- Closes and cools a drone's motor controller, which sits on the arm in the rotor's downwash.
- Datum: middle of the lid's rim; x toward the motor, z up. The tray below is 170 × 80 mm, with a gasket along its edge.
- Circuit board: upper face at z = 6.7. M3 screws come up through it at (−4, ±31.5) and (52, ±31.5).
- Heat: allow 80 W, from an area of 42 × 66 mm centred at x = 22. It passes through a soft pad, 1.5 mm thick, that works best squeezed to 1.1 (8 W/mK).
- Capacitors stand up to 20 mm above the board between x = −66 and −11.
- The motor's terminals, 12 × 12 mm and 8 mm high, stand on the board at x = 56 and y = −14, 0 and 14. The wires' lugs are screwed on top.
- Three motor wires, 7.6 mm thick, leave toward +x at y = −14, 0 and 14, z = 18.5, through a rubber wall.
- M4 screws from below at (±78, ±33) pull the whole box onto the arm.
- Rain, spray, hosing; 16,000 a year.

Cover and heat sink are one die casting in A380. At this volume the die pays, and there is no joint in the heat's way.

The roof follows what lies under it. Over the hot area it is only 10 mm high, with its inner face 1.1 mm above the board, which squeezes the pad as asked. The pad then costs 80 W × 0.0011 / (8 × 0.00277) = 4 K. Over the capacitors and the motor's terminals the roof rises to 31 mm.

Six fins stand on the low part, across the lid, and reach 37 mm. They are 2.8 mm thick at the foot and taper by 1.5° a side, so they leave the die. Their temperature in the downwash still has to be tested.

Bosses for the M3 screws end at the board's face, so they set the pad's gap directly. All eight holes are tapped blind, and no water gets through the lid along a screw. The wires' notch opens at the rim and needs no slide.

CAD program (CadQuery, mm):

```python
"""Controller lid."""

import math
import cadquery as cq

SEAL_GAP = 1.3
ESC_L = 170
ESC_W = 80
ESC_H = 37
ESC_CORNER = 7
TRAY_Z = 29.5
STRAP_AT = (ESC_L / 2 - ESC_CORNER, ESC_W / 2 - ESC_CORNER)
ESC_BOARD = (136, 72, 2)
ESC_BOARD_Z = 35.5
ESC_BOARD_SCREWS = [(x, y) for x in (-4, 52) for y in (-31.5, 31.5)]
PHASE_TERMINAL = (12, 8)
PHASE_WIRE_D = 7.6
THERMAL_PAD, THERMAL_PAD_X = (42, 66, 1.1), 22  # squeezed from 1.5
LID_Z, ESC_BOARD_TOP = TRAY_Z + SEAL_GAP, ESC_BOARD_Z + ESC_BOARD[2]
PHASE_TOP = ESC_BOARD_TOP + PHASE_TERMINAL[1]
PHASE_Z = PHASE_TOP + PHASE_WIRE_D / 2
CORNERS = [(-1, -1), (1, -1), (-1, 1), (1, 1)]
PITCH = {3: 0.5, 4: 0.7}


def tan(angle):
    return math.tan(math.radians(angle))


def four(x, y):
    return [(sx * x, sy * y) for sx, sy in CORNERS]


def arch(x, thickness, base, top, radius):
    """A symmetric plate across the lid from x on, through (y, z) at base and top, with round top corners."""
    points = [base, top, (-top[0], top[1]), (-base[0], base[1])]
    return (
        cq.Workplane("YZ", origin=(x, 0, 0))
        .polyline(points)
        .close()
        .extrude(thickness)
        .edges("|X")
        .edges(">Z")
        .fillet(radius)
    )


def boss(d, z0, z1, places, draft=1):
    """Round features of diameter d at z0 that narrow toward z1."""
    return cq.Workplane("XY", origin=(0, 0, z0)).pushPoints(places).circle(d / 2).extrude(z1 - z0, taper=draft)


def web(half_base, half_top, height, radius, thickness, draft=1):
    """A rib in the yz plane that thins away from z = 0."""
    reach = height + 1
    tip = thickness / 2 - reach * tan(draft)
    section = (
        cq.Workplane("XZ", origin=(0, ESC_W / 2, 0))
        .polyline([(-thickness / 2, 0), (thickness / 2, 0), (tip, reach), (-tip, reach)])
        .close()
        .extrude(ESC_W)
    )
    return arch(-thickness / 2, thickness, (half_base, 0), (half_top, height), radius).intersect(section)


def drill(body, places, z, d, depth):
    """Blind tapped holes that go up from z."""
    mouth = cq.Workplane("XY", origin=(0, 0, z)).pushPoints(places)
    thread = mouth.circle(d / 2).extrude(depth)
    mouth = cq.Workplane("XY", origin=(0, 0, z)).pushPoints(places)
    core = mouth.circle((d - PITCH[d]) / 2).extrude(depth + 3 * PITCH[d])
    return body.cut(thread).cut(core)


LID_WALL = 2.2
LID_HUMP = 31
LID_SEAT = ESC_BOARD_TOP - LID_Z
LID_LOW = LID_SEAT + THERMAL_PAD[2] + LID_WALL


def controller_lid_body(wall):
    """Low over the bridge, high over the capacitors and the motor's terminals."""
    body = cq.Workplane("XY")
    for x0, x1, width, height in (
        (-ESC_L / 2, ESC_L / 2, ESC_W, LID_LOW),
        (-71, -6, ESC_W, LID_HUMP),
        (46, ESC_L / 2, 60, LID_HUMP),
    ):
        pad = cq.Sketch().rect(x1 - x0 - 2 * wall, width - 2 * wall).vertices().fillet(ESC_CORNER - wall)
        hump = (
            cq.Workplane("XY", origin=((x0 + x1) / 2, 0, 0))
            .placeSketch(pad)
            .extrude(height - wall, taper=2)
            .faces(">Z")
            .edges()
            .fillet(3.2 - wall)
        )
        body = body.union(hump) if body.solids().size() else hump
    return body


def corner_pads():
    """Solid corners for the strap screws, round toward the lid's corner and its middle."""
    r = ESC_CORNER - 1.5
    c = r * math.sqrt(0.5)
    pads = (
        cq.Workplane("XY", origin=(*STRAP_AT, LID_LOW - 1.5))
        .moveTo(r, -r)
        .lineTo(r, 0)
        .threePointArc((c, c), (0, r))
        .lineTo(-r, r)
        .lineTo(-r, 0)
        .threePointArc((-c, -c), (0, -r))
        .close()
        .extrude(1.5 - LID_LOW, taper=2)
    )
    pads = pads.union(pads.mirror("YZ", (0, 0, 0)))
    return pads.union(pads.mirror("XZ", (0, 0, 0)))


def phase_notch():
    height = PHASE_Z - LID_Z + 6.5
    return arch(ESC_L / 2 - 5, 10, (20.5 + height * tan(4), -1), (20.5, height), 4)


def controller_lid_casting():
    body = controller_lid_body(0)
    fin = web(ESC_W / 2 - 4, ESC_W / 2 - 6, ESC_H - LID_LOW + 0.5, 4, 2.8, 1.5)
    for k in range(6):
        body = body.union(fin.translate((THERMAL_PAD_X + 7 * (k - 2.5), 0, LID_LOW - 0.5)))
    body = body.cut(controller_lid_body(LID_WALL))
    body = body.union(corner_pads())
    body = body.union(boss(9, LID_LOW - 1.5, 14.5, four(*STRAP_AT), 2))
    body = body.cut(boss(3.2, 0, 10, four(*STRAP_AT), 1.5))
    for z in (LID_SEAT, 18):
        body = body.union(boss(7.6, LID_LOW - 1.5, z, ESC_BOARD_SCREWS, 2))
    return body.cut(phase_notch())


part = controller_lid_casting()
part = drill(part, four(*STRAP_AT), 0, 4, 9)
part = drill(part, ESC_BOARD_SCREWS, LID_SEAT, 3, 7)

result = part
```
